A throttle without power rests slightly open because a small sprung piece holds its gear arm off the closed position. That piece slides in a greased 6 mm bore of an aluminium housing, about 8 mm long, which opens outward into a 7 mm bore with a square shoulder between them. At rest it must stop on this shoulder with its tip 10.8 mm beyond, touching the arm's rounded plastic pad. The arm can push it back by 1.95 mm, where a fixed ring of 5 mm bore and 6.6 mm outside halts it from behind. A coil spring, 4.6 mm in outside diameter and 17.5 mm long when fitted, pushes it with 32 to 41 N and should take up as little extra length as possible. It also takes the blow when the arm falls shut. 200,000 a year, -40 to 140 °C.

To save length, the spring goes inside: the plunger is a cup with a 4.8 mm bore round the 4.6 mm coil and a 1.2 mm floor. Outside it is 5.95 mm, which gives 0.05 mm of play in the guide and leaves a wall of 0.575 mm.

A collar of 6.8 mm, 1 mm thick, does both stopping jobs. Its front lands on the housing's shoulder at rest, where 32 N on 8 mm² is only 4 MPa. Its back meets the ring at the closed end. From shoulder to tip is 10.8 mm, so the collar's front face sets the rest angle.

The shape suits cold heading: a slug is extruded backward into a cup and its collar upset. I use 16MnCr5, case-hardened against wear and blows, and then grind the stem for the fit. On a stem ground right up to the collar, the wheel would leave a radius of about 0.2 mm, which would ride on the edge of the housing's square shoulder and hold the collar 0.1 to 0.2 mm off it, so the tip would fall short of its 10.8 mm. The stem therefore has a groove against the collar, 0.5 mm wide and 0.1 mm deeper than the ground surface, turned before hardening, and the wheel stops inside it. That leaves 0.475 mm of wall there, so the case must be no deeper than 0.15 mm on each side to keep a tough core. The tip is flat with a 0.3 mm chamfer, because the pad it meets is already round.

The model, in CadQuery:

```python
"""Plunger."""

import cadquery as cq

PAD_R = 8.4
PLUNGER_D = 6
PLUNGER_PLAY = 0.05
PLUNGER_BORE = 4.8
PLUNGER_FLOOR = 1.2
COLLAR_D = 6.8
COLLAR_H = 1
COLLAR_X = -19.2
GROOVE_W = 0.5  # the wheel that grinds the stem stops in this groove
GROOVE_DEPTH = 0.1


def turned(corners):
    """A solid of revolution about z from (radius, z)."""
    return cq.Workplane("XZ").polyline(corners).close().revolve(360, (0, 0, 0), (0, 1, 0))


def plunger_profile():
    """A cup round its spring; z runs from its flat tip toward its collar."""
    r, bore, front = (PLUNGER_D - PLUNGER_PLAY) / 2, PLUNGER_BORE / 2, -PAD_R - COLLAR_X
    back = front + COLLAR_H
    return [
        (0, 0),
        (r - 0.3, 0),
        (r, 0.3),
        (r, front - GROOVE_W),
        (r - GROOVE_DEPTH, front - GROOVE_W),
        (r - GROOVE_DEPTH, front),
        (COLLAR_D / 2, front),
        (COLLAR_D / 2, back),
        (bore, back),
        (bore, PLUNGER_FLOOR),
        (0, PLUNGER_FLOOR),
    ]


plunger = turned(plunger_profile())

result = plunger
```
